In a plug-in fuse contact, two brass legs slide down the sides of a brass block. We need a spring that presses both legs against it and keeps doing so for years when warm.

Take the floor of the moulded well as datum. The block is 11 mm wide and stands on your part, held down by an M3 screw 1 mm outboard of the legs' centre. The legs are 8 mm wide and 1 mm thick. They touch the block 13.1 mm above the floor, and their tips turn outward by 8 degrees below that line. They arrive from above and may be slightly off centre.

Aim for about 20 N behind each leg, and some resistance to shaking out. The well is 8.6 mm long and 17 mm wide up to 8.6 mm high, and 18.8 mm wide above. Quantity: 200,000 a year.

The force must last in the warm, so I choose hard 301 stainless strip, 0.6 mm thick and 8 mm wide, stamped and bent to a U in a progressive die. The block clamps its foot, and a 3.4 mm hole passes the M3 screw.

Each arm rises, leans in 25 degrees and turns out again. The crest presses at 13.1 mm, directly behind the line of contact, and sits in the crook of the leg's turned-out tip as a detent. The 30 degree flare above it guides the leg in.

The arms are bent 3.5 degrees further than they sit, about 0.7 mm at the crest. A 13 mm cantilever gives 37 N/mm, so 26 N, less what the foot yields: I expect about 21 N. Stress is 21 x 13 / 0.48 = 570 MPa, which suits spring-hard strip. Bend radii are 2.4 mm, four thicknesses.

The model, in CadQuery:

```python
"""Stirrup, drawn as it sits behind the legs. Its free shape, to which it is made, has each arm bent 3.5 degrees further in."""

from math import copysign, cos, radians, sin
import cadquery as cq

TERMINAL_X = 29.4
FIXING_X = 30.4
WELL_Z = 7.4
M3_CLEAR = 3.4
BLOCK_W = 11
CONTACT_Z = 20.5
LEG_W = 8
LEG_T = 1
STIRRUP_T = 0.6
STIRRUP_R = 2.4
KNEE_ANGLE, KNEE_L, FLARE_ANGLE, FLARE_L = 25, 0.7, 30, 2.7


def strip_u(runs, tail, thickness):
    """A U of strip that stands on Z = 0. Runs go out from its middle: a straight, then a bend's angle and inner radius."""
    y, z, way = 0, thickness / 2, 0
    trace = [(y, z, way)]
    for straight, angle, radius in runs:
        y, z = y + straight * cos(way), z + straight * sin(way)
        trace.append((y, z, way))
        mid_r = copysign(radius + thickness / 2, angle)
        centre_y, centre_z = y - mid_r * sin(way), z + mid_r * cos(way)
        for _ in range(2):
            way += radians(angle) / 2
            y, z = centre_y + mid_r * sin(way), centre_z - mid_r * cos(way)
            trace.append((y, z, way))
    trace.append((y + tail * cos(way), z + tail * sin(way), way))

    outer = [(y + thickness / 2 * sin(a), z - thickness / 2 * cos(a)) for y, z, a in trace]
    inner = [(y - thickness / 2 * sin(a), z + thickness / 2 * cos(a)) for y, z, a in trace]

    strip = cq.Workplane("YZ").moveTo(*outer[0])
    for side in (outer, inner[::-1]):
        if side is not outer:
            strip = strip.lineTo(*side[0])
        for i in range(1, len(side) - 1, 3):
            strip = strip.lineTo(*side[i]).threePointArc(side[i + 1], side[i + 2])
        strip = strip.lineTo(*side[-1])
    return strip.close().extrude(LEG_W / 2, both=True).mirror("XZ", union=True)


def stirrup_runs():
    """Each arm's crest lies in the crook of a leg's toe, straight behind the line of contact."""
    mid_r, crest_r, knee = STIRRUP_R + STIRRUP_T / 2, STIRRUP_R + STIRRUP_T, radians(KNEE_ANGLE)
    foot = BLOCK_W / 2 + LEG_T + 2 * mid_r * (1 - cos(knee)) + KNEE_L * sin(knee) - STIRRUP_R
    arm = CONTACT_Z - WELL_Z - crest_r - 2 * mid_r * sin(knee) - KNEE_L * cos(knee)
    return [(foot, 90, STIRRUP_R), (arm, KNEE_ANGLE, STIRRUP_R), (KNEE_L, -KNEE_ANGLE - FLARE_ANGLE, STIRRUP_R)]


arms = strip_u(stirrup_runs(), FLARE_L, STIRRUP_T)
stirrup = (
    arms.faces("<Z")
    .workplane(origin=(FIXING_X - TERMINAL_X, 0, 0))
    .hole(M3_CLEAR)
)

result = stirrup
```
